This shaft carries a spur gear and a bevel pinion in the gearbox of an unmanned helicopter, and passes half the engine's power to one rotor. We need 25 a year.

Positions are in mm along the shaft, from the point where the rotor mast's axis crosses it:
- ball bearings 15 × 32 × 9 at −91 to −82 and at 66 to 75
- spur gear, bore 15, hub from −82 to −66, key 5 × 5 × 14 centred at −74
- bevel pinion, bore 15, hub from 44 to 66, key 5 × 5 × 18 centred at 55
- both keys on one line, since they set the rotors' timing
- both gears located endways against the shaft
- at 0, a screw head in the mast's foot comes within 13 mm of the shaft's axis
- the mast's bevel wheel, which the pinion drives, turns over the shaft: 43 mm either side of 0 its teeth come within 12.2 mm of the shaft's axis
- 20.4 N m at 3,040 rpm, one way, in splash oil

Everything that slides on has a 15 mm bore, so the shaft is 15 mm at both ends with one thicker body between the gears. The body runs from −66 to 44 and its two shoulders locate the hubs. At 19 mm diameter each shoulder is 2 mm high, and the body passes the mast's foot screw with 13 − 9.5 = 3.5 mm to spare and the bevel wheel's teeth with 12.2 − 9.5 = 2.7 mm.

I turn it from 42CrMo4, 166 mm long, and mill both keyways 3 mm deep in one line. Treating the keyed section as a 12 mm round, torsion is 16 × 20.4 / (π × 0.012³) = 60 MPa. That leaves room for the bending from the pinion. Small chamfers on the outer corners lead the bearings on. The bearings hold the gears against the shoulders, so the shaft needs no threads or circlip grooves.

The model, in CadQuery:

```python
"""Starboard shaft."""

import cadquery as cq

KEY_W = 5
KEY_IN_SHAFT = 3


def keyway_in_shaft(d, middle, length, depth=KEY_IN_SHAFT):
    """Opens toward +x."""
    return (
        cq.Workplane("YZ", origin=(d / 2 - depth, 0, middle))
        .slot2D(length, KEY_W, 90)
        .extrude(KEY_W)
    )


def turned(d, start, end, edge=0.5):
    """A cylinder from z = start to z = end, with a lead-in chamfer at both ends."""
    return (
        cq.Workplane("XY", origin=(0, 0, start))
        .circle(d / 2)
        .extrude(end - start)
        .edges("%CIRCLE")
        .chamfer(edge)
    )


CASE_FRONT = -82
CASE_REAR = 66
SHAFT_BEARING = (15, 32, 9)  # 6002
SHAFT_D, SHAFT_BODY = SHAFT_BEARING[0], 19
SPUR_HUB, PINION_TOE = 16, 44
SPUR_END = CASE_FRONT + SPUR_HUB
SHAFT_ENDS = (CASE_FRONT - SHAFT_BEARING[2], CASE_REAR + SHAFT_BEARING[2])
SPUR_KEY, PINION_KEY = (CASE_FRONT + SPUR_HUB / 2, 14), ((PINION_TOE + CASE_REAR) / 2, 18)  # middle, length
STARBOARD_KEYS = [SPUR_KEY, PINION_KEY]

shaft = turned(SHAFT_D, *SHAFT_ENDS).union(turned(SHAFT_BODY, SPUR_END, PINION_TOE))
for seat in STARBOARD_KEYS:
    shaft = shaft.cut(keyway_in_shaft(SHAFT_D, *seat))

result = shaft
```
